At speed, the field coils on our generator's four-pole rotor try to spread sideways off their poles. We need a piece that sits between neighbouring coils and stops this.

Measure from the rotor's axis, with x and y along two neighbouring poles. One coil has a flat side at y = 93 mm, from x = 97 to 137 mm. The underside of that pole's tip lies at x = 138 mm and reaches y = 100 mm. The other pole mirrors this. Stay within a radius of 178 mm.

Two pieces share each gap. At 2,250 rpm, 125% speed, a coil side pushes with 5.3 kg × 0.074 m × (236 rad/s)² = 22 kN, so each piece takes 11 kN on each of two faces.

Neighbouring poles have opposite polarity, the resin-bonded coils carry 60 V, and cooling air flows along the gap. A rotor takes eight, 2,400 a year.

The two coil sides meet at a right angle, so the piece is a right-angled triangle with 45 mm legs, one on each coil. Each leg ends in a 7 mm face under a pole tip. One coil's push therefore runs into the other pole's tip, at 11,000 / (7 × 50) = 31 MPa, and no screws are needed.

Steel would bridge two poles of opposite polarity and leak their field, so I use aluminium. The section is constant and 2,400 a year are needed, which suits an extrusion sawn into 50 mm lengths. Epoxy powder insulates it from the coils.

The hollow saves weight and lets air through. Its walls along the legs are the weak point. Under an even push, 4 mm walls with a 37 mm span would see 5.5 × 37² / (2 × 4²) = 235 MPa, above this alloy's yield, which is 170 MPa for 6063-T6. The stiff, resin-bonded coils should carry part of that load, but an overspeed test has to prove it. I won't rest the coils on that alone: the walls along both legs are 6 mm thick. The span is then 33 mm and the stress 5.5 × 33² / (2 × 6²) = 83 MPa, about half the yield.

The model, in build123d:

```python
"""Coil wedge.

The origin is the corner between the two coil sides, at x = y = 93 mm from the rotor's axis; z runs along that axis."""

from build123d import *

CUT = Mode.SUBTRACT
POLE_WIDTH = 108
SHOE_WIDTH = 200
SHOE_UNDER = 138
POLE_WRAP = 1
COIL_BUILD = 38
COIL_WEDGE_LENGTH = 50
COIL_SIDE = POLE_WIDTH / 2 + POLE_WRAP + COIL_BUILD


def prism(outline, depth, plane=Plane.XY, corner=0, mode=Mode.ADD):
    with BuildSketch(plane) as sketch:
        Polygon(*outline, align=None)
        if corner:
            fillet(sketch.vertices(), corner)
    extrude(sketch.sketch, amount=depth, dir=plane.z_dir, mode=mode)


def coil_wedge_section():
    leg, tip = SHOE_UNDER - COIL_SIDE, SHOE_WIDTH / 2 - COIL_SIDE
    return [(0, 0), (leg, 0), (leg, tip), (tip, leg), (0, leg)], [(6, 6), (leg - 6, 6), (6, leg - 6)]  # 6 mm walls along both legs


outline, hollow = coil_wedge_section()
with BuildPart() as wedge:
    prism(outline, COIL_WEDGE_LENGTH)
    prism(hollow, COIL_WEDGE_LENGTH, mode=CUT)

result = wedge.part
```
